Behind a drone's gimbal camera, an upright arm hangs from the pan beam and carries the roll motor; 30 a year are needed. Take the roll axis and the motor's rear face as datum. The motor is 50 mm across, with a 47.5 mm pilot 1.2 mm high and four M3 threads on a 43.5 mm circle at 45° to upright. The beam, 30 mm wide and 8 thick, has its top 142 mm above the axis; its end lies 1.5 mm behind the datum face and has two M3 threads at ±9.5 mm, 4 mm below the top. Four 1.3 mm leads run from the beam's middle to the motor's centre and must be covered. The roll bar, 27 mm high, turns 33 to 43 mm in front of the face and must be stopped between 50° and 60° either way. The camera side pulls with 70 N, 125 mm in front.

The pull bends the arm by 70 N × 125 mm = 8.8 N·m along its whole length. A 30 × 10 mm section of 6061, less the lead channel, has a modulus of about 375 mm³, so it sees 23 MPa, and about 42 MPa at the top, where rebate and screw holes thin it; the thickness is there for stiffness and for the channel.

All features for motor, leads and beam lie on the inner face and are milled in one set-up. A 47.55 mm recess centres the motor. The leads run in a channel 8 mm wide and 4.2 deep, under a cover strip in a 0.9 mm seat. The roll bar's 96 mm strip would leave them open for 2 mm above the motor and 11 mm below the beam, so this arm has one of its own, 109.5 mm long, which is asked of the strips' designer. It goes in before the motor, reaches 1 mm under the motor's rim and ends 0.5 mm below the beam, where its round end leaves at most 1.1 mm open over the outer leads, less than a lead's width, while they lie in the middle of the channel. Against the channel's wall it would be 2 mm, so a dab of silicone under each end of the strip holds them in the middle. The top has a rebate, 1.5 mm deep, that sets the beam's height while the two screws are tightened.

Below the motor, a small boss holds a 5 mm pin that reaches forward to the roll bar. At 28.5 mm from the axis the pin clears the motor by 1 mm and meets the bar at 56°.

The two M3 screws at the beam are the weak spot: with a 4 mm lever each sees about 1.1 kN.

The part in CadQuery (millimetres):

```python
"""Pan post. y runs up from the roll axis, z to the rear from the motor's rear face."""

import math
import cadquery as cq

CLEAR = {2: 2.4, 3: 3.4, 4: 4.5}  # clearance holes, ISO 273 medium
KEY_PRESS = 0.02
JOINT_D = 50
BASE_RECESS = (47.55, 1.3)
BASE_PCD = 43.5
PAN_Z = 243
TILT_Z = 101
ROLL_STOP, ROLL_STOP_R, ROLL_STOP_BOSS = (5, 50), 28.5, 13  # a pin that the roll bar meets at 56 degrees
BEAM_W = 30
BEAM_T = 8
POST_T = 10
REBATE = 1.5
CHANNEL_W = 8
CHANNEL_DEPTH = 4.2
LEAD_POCKET_D = 30
ARM_BLEND = 8
CORNER_HOLES = 19
STRIP_W = 12
STRIP_SEAT = 0.9
POST_STRIP = (24, 109.5)  # start and length: from under the motor's rim, clear of its pilot, to just below the beam


def both(half):
    return -half, half


POST_CORNER = [(x, PAN_Z - TILT_Z - BEAM_T / 2) for x in both(CORNER_HOLES / 2)]


def groove(start, end, width, depth):
    """A slot with round ends along y, cut up from z = 0."""
    return cq.Workplane("XY").center(0, (start + end) / 2).slot2D(end - start, width, 90).extrude(depth)


def paddle(d, width, length):
    """A disc with a straight arm along +y, and with a boss for the roll axis's stop on the other side."""
    r, boss_r = d / 2, ROLL_STOP_BOSS / 2
    reach = r + ARM_BLEND  # from the disc's centre to the centres of the blends

    # centre of the blend between arm and disc
    arm_x = width / 2 + ARM_BLEND
    arm_y = math.sqrt(reach**2 - arm_x**2)

    # centre of the blend between disc and boss
    boss_reach = boss_r + ARM_BLEND
    stop_y = -(reach**2 - boss_reach**2 + ROLL_STOP_R**2) / (2 * ROLL_STOP_R)
    stop_x = math.sqrt(reach**2 - stop_y**2)

    # where the blends meet the disc and the boss
    arm_end = (arm_x * r / reach, arm_y * r / reach)
    disc_end = (stop_x * r / reach, stop_y * r / reach)
    boss_end = (
        stop_x * boss_r / boss_reach,
        -ROLL_STOP_R + (stop_y + ROLL_STOP_R) * boss_r / boss_reach,
    )

    return (
        cq.Workplane("XY")
        .moveTo(width / 2, length)
        .lineTo(width / 2, arm_y)
        .tangentArcPoint(arm_end, relative=False)
        .tangentArcPoint(disc_end, relative=False)
        .tangentArcPoint(boss_end, relative=False)
        .tangentArcPoint((-boss_end[0], boss_end[1]), relative=False)
        .tangentArcPoint((-disc_end[0], disc_end[1]), relative=False)
        .tangentArcPoint((-arm_end[0], arm_end[1]), relative=False)
        .tangentArcPoint((-width / 2, arm_y), relative=False)
        .lineTo(-width / 2, length)
        .close()
    )


width = BEAM_W
length = PAN_Z - TILT_Z
thick = POST_T
seat = BEAM_T + 0.05
start, strip = POST_STRIP

stop_hole = cq.Workplane("XY").center(0, -ROLL_STOP_R).circle((ROLL_STOP[0] - KEY_PRESS) / 2).extrude(thick)
recess = cq.Workplane("XY").circle(BASE_RECESS[0] / 2).extrude(BASE_RECESS[1])
lead_pocket = cq.Workplane("XY").circle(LEAD_POCKET_D / 2).extrude(CHANNEL_DEPTH)
channel = groove(0, length - 1.5, CHANNEL_W, CHANNEL_DEPTH)
cover = groove(start - 0.1, start + strip + 0.1, STRIP_W + 0.2, STRIP_SEAT)
rebate = cq.Workplane("XY").center(0, length - seat / 2).rect(width, seat).extrude(REBATE)
base_holes = cq.Workplane("XY").polarArray(BASE_PCD / 2, 45, 360, 4).circle(CLEAR[3] / 2).extrude(thick)
corner_holes = cq.Workplane("XY").pushPoints(POST_CORNER).circle(CLEAR[3] / 2).extrude(thick)

result = (
    paddle(JOINT_D, width, length)
    .extrude(thick)
    .cut(stop_hole)
    .cut(recess)
    .cut(lead_pocket)
    .cut(channel)
    .cut(cover)
    .cut(rebate)
    .cut(base_holes)
    .cut(corner_holes)
)
```
